This is the upright wall of a vibrating bowl that feeds jack housings of 16 x 16 x 14 mm. Housings climb a spiral inside it, cross to a track outside, and those that fall off come back in.

Heights are from the floor's top face, angles anticlockwise from a zero line.
- The wall stands on the floor. It must fit between the spiral's outer edge, radius 174.3 mm, and the outer track's inner edge, 176.2, and it carries both.
- A plate 2 mm thick takes the housings across from 55 to 0 degrees, its top at 94 mm.
- A sorting blade is welded inside at 110 degrees, its top at about 117 mm.
- Fallen housings slide in over the floor between 311 and 280 degrees.
- The bowl twists 0.34 degrees each way at 47 Hz, about 9 g at this radius.

One for each machine, 20 a year.

With 1.9 mm between the spiral and the outer track, I use 1.5 mm sheet and leave 0.2 mm at each side for fitting and welding. The outside radius is 176 mm. Stainless 304 welds to the other bowl parts and stays bare where housings rub. The blank is laser-cut with both openings, rolled, and seam welded.

The wall is 128 mm high, which leaves about 11 mm above the sorting blade for its weld.

From 0 to 55 degrees the wall is cut down to 92 mm. The crossing plate lies on that edge, so the edge sets its height.

The way back is a window at the floor, 20 mm high for a 16 mm housing. It runs from 278 to 315 degrees, so a housing that slides in cornerwise also clears its ends. The seam lies at 150 degrees, away from both openings, which already weaken the ring.

CAD program (build123d, mm):

```python
"""Large bowl wall. z = 0 is the underside of the 2 mm floor, so each z is 2 more than the height from the floor's top face."""

import math
from collections import namedtuple
from functools import cache
from build123d import *

LEFT = -1
Bowl = namedtuple("Bowl", "wall_r wall_h band_r floor_t cone hub spiral pitch turns spiral_end landing window")  # landing: where the wall is cut down; window: arc and height of the way back
LARGE_BOWL = Bowl(wall_r=176, wall_h=130, band_r=260, floor_t=2, cone=(144, 38, 24), hub=50, spiral=(20, 3), pitch=40, turns=2.38, spiral_end=55, landing=(0, 55), window=((278, 315), 20))
BOWL_T = 1.5
TRACK_T = 2
SEAM = 0.2
UPPER_TRACK_Z = 96


def outline(corners):
    """A face through corners (u, v) or (u, v, radius)."""
    edges, ends = [], []
    for before, corner, after in zip(corners[-1:] + corners[:-1], corners, corners[1:] + corners[:1]):
        p = Vector(corner[:2])
        if len(corner) == 2 or not corner[2]:
            ends.append((p, p))
            continue
        a, b = (Vector(before[:2]) - p).normalized(), (Vector(after[:2]) - p).normalized()
        half = math.radians(a.get_angle(b)) / 2
        run, crown = corner[2] / math.tan(half), corner[2] / math.sin(half) - corner[2]
        ends.append((p + a * run, p + b * run))
        edges.append(Edge.make_three_point_arc(p + a * run, p + (a + b).normalized() * crown, p + b * run))
    edges += [Edge.make_line(a[1], b[0]) for a, b in zip(ends, ends[1:] + ends[:1]) if (a[1] - b[0]).length > 1e-6]
    return Face(Wire(edges))


def rectangle(u, v, r=0):
    return [(u[0], v[0], r), (u[1], v[0], r), (u[1], v[1], r), (u[0], v[1], r)]


def lathe(corners, arc=(0, 360), mode=Mode.ADD):
    """An outline of (radius, z), swept round z."""
    revolve(Rot(0, 0, arc[0]) * (Plane.XZ * outline(corners)), Axis.Z, arc[1] - arc[0], mode=mode)


def handed(part, hand):
    """A right-hand piece, or its mirror image."""
    with BuildPart() as p:
        add(part)
        if hand == LEFT:
            mirror(about=Plane.YZ, mode=Mode.REPLACE)
    return p.part


def shell(r, z, seam):
    """A rolled wall of outside radius r, with its weld gap at the angle seam."""
    gap = math.degrees(SEAM / 2 / r)
    lathe(rectangle((r - BOWL_T, r), z), (seam + gap, seam + 360 - gap))


def notch(r, arc, z):
    lathe(rectangle((r - 2 * BOWL_T, r + BOWL_T), z), arc, Mode.SUBTRACT)


def bowl_wall(bowl, hand, landing_z, tray_z):
    """The parts leave over a plate that lies in its notch, and those that fall off come back by its window."""
    (first, last), (arc, high) = bowl.landing, bowl.window
    with BuildPart() as p:
        shell(bowl.wall_r, (bowl.floor_t, bowl.wall_h), 150)
        notch(bowl.wall_r, (first - 0.1, last + 0.1), (landing_z - TRACK_T, bowl.wall_h))
        notch(bowl.wall_r, arc, (tray_z, tray_z + high))
    return handed(p.part, -hand)


@cache
def make_large_bowl_wall():
    return bowl_wall(LARGE_BOWL, LEFT, UPPER_TRACK_Z, LARGE_BOWL.floor_t)


result = make_large_bowl_wall()
```
